Design the earthed body that joins a high-voltage terminal to a stainless vacuum flange and receives its cable plug. Take the flange's air face as datum, plus toward the vacuum. The flange has an 18.3 mm bore ending at +16.3, where the joint must be gas-tight. A Kovar sleeve, 13.2 mm outside, has its foot at +1.8 and needs a gas-tight joint made near 780 °C; an 11.3 mm ceramic runs on through it toward the plug. The mouth is at −28.5. From there the plug's 14 mm shield slides in 26 mm, and its ring turns on a 16 mm barrel with two opposite studs at −22.5. Each stud has a 2.6 mm shoulder 7.85 mm from the axis and a 2.02 mm spigot, 0.7 mm long. Neighbouring jacks are 30.3 mm away. The cable tugs with 100 N at the mouth; temperature runs from −196 to 300 °C. 600 are needed a year.

304L welds cleanly to the flange, and every bore can be turned from one end or the other.

The 21 mm collar seats on the air face, where three stitch welds take the cable's pull. The barrel's 14 mm bore is 27 mm deep, 1 mm more than the shield, and its 1 mm wall sees only 100 × 18.5 / 166 = 11 MPa at the collar. Two 3 mm spot faces with 2 mm reamed holes seat the studs.

On the vacuum side, a lip 0.47 mm thick and 9.3 mm deep fuses to the flange and slows heat on its way to the braze. Below it, a 14.6 mm step holds a ring of filler wire.

Stainless outgrows Kovar, so the 13.22 mm socket is close when cold and opens for filler when hot. A 14.2 mm waist thins its wall to 0.49 mm over 3.7 mm of the 4.5 mm lap, and this wall stretches as it shrinks onto the sleeve. The sleeve's foot stands on the rim of a 12 mm throat.

CAD program (CadQuery, mm):

```python
"""Shell. Origin: the shoulder that bears on the flange's air face; z runs toward the vacuum.

Levels (_Z) count from the flange's sealing face, at z = 17.5.
"""

import cadquery as cq

MOUTH_Z = -46
FLANGE_T = 17.5
FLOOR_Z = -1.2
PORT_D = 18.3
PLUG_SHIELD_D, PLUG_SHIELD_L = 14, 26  # sprung tube of 0.5 wall; it slides in the barrel, round the ceramic
PLUG_ROOM = 1  # ahead of the shield when the bayonet is locked
SLEEVE_D = 13.2
FOOT_Z = -15.7
NECK_D, NECK_L = PORT_D - 0.06, FLANGE_T + FLOOR_Z
LIP_BORE, LIP_DEPTH = 17.3, 9.3  # the thin lip keeps weld heat from the brazes
FILLER_D, FILLER_DEPTH = 14.6, 10  # holds a ring of 0.6 wire and leaves the fillet in view
SOCKET_D = SLEEVE_D + 0.02  # a line fit once plated; stainless outgrows Kovar to 0.05 a side at 780 C
SOCKET_DEPTH = FLOOR_Z - FOOT_Z
WAIST_D, WAIST_L = 14.2, 5.5  # leaves the socket a wall of 0.5, which gives as it shrinks onto the sleeve
THROAT_D = 12  # the sleeve's foot stands on its rim
COLLAR_D, COLLAR_L = 21, 10
BARREL_D, LEAD_IN = 16, 0.3
BARREL_BORE, BARREL_DEPTH = PLUG_SHIELD_D, PLUG_SHIELD_L + PLUG_ROOM
JACK_L = -MOUTH_Z - FLANGE_T
STUD_H = 1.2
STUD_BACK = 6
SPOT_D, SPOT_X = 3, BARREL_D / 2 - 0.15  # flat seat for its shoulder
STUD_HOLE = 2  # reamed
STUD_EDGE = 0.1


def stud_places():
    """The two spot faces."""
    return [
        cq.Workplane(cq.Plane(origin=(side * SPOT_X, 0, STUD_BACK - JACK_L), xDir=(0, 1, 0), normal=(side, 0, 0)))
        for side in (1, -1)
    ]


shell = (
    cq.Workplane("XY", origin=(0, 0, -JACK_L))
    .circle(BARREL_D / 2)
    .extrude(JACK_L - COLLAR_L)
    .faces(">Z").workplane().circle(COLLAR_D / 2).extrude(COLLAR_L)
    .faces(">Z").workplane().circle(WAIST_D / 2).extrude(WAIST_L)
    .faces(">Z").workplane().circle(NECK_D / 2).extrude(NECK_L - WAIST_L)
    .faces(">Z").workplane().hole(LIP_BORE, LIP_DEPTH)
    .faces(">Z").workplane().hole(FILLER_D, FILLER_DEPTH)
    .faces(">Z").workplane().hole(SOCKET_D, SOCKET_DEPTH)
    .faces(">Z").workplane().hole(THROAT_D)
    .faces("<Z").workplane().hole(BARREL_BORE, BARREL_DEPTH)
)
shell = shell.edges(cq.selectors.RadiusNthSelector(-1)).chamfer(LEAD_IN)
shell = shell.faces("<Z").edges().chamfer(LEAD_IN)

for place in stud_places():
    shell = shell.copyWorkplane(place).circle(SPOT_D / 2).cutBlind(STUD_H)
    shell = shell.copyWorkplane(place).cskHole(STUD_HOLE, STUD_HOLE + 2 * STUD_EDGE, 90)

result = shell
```
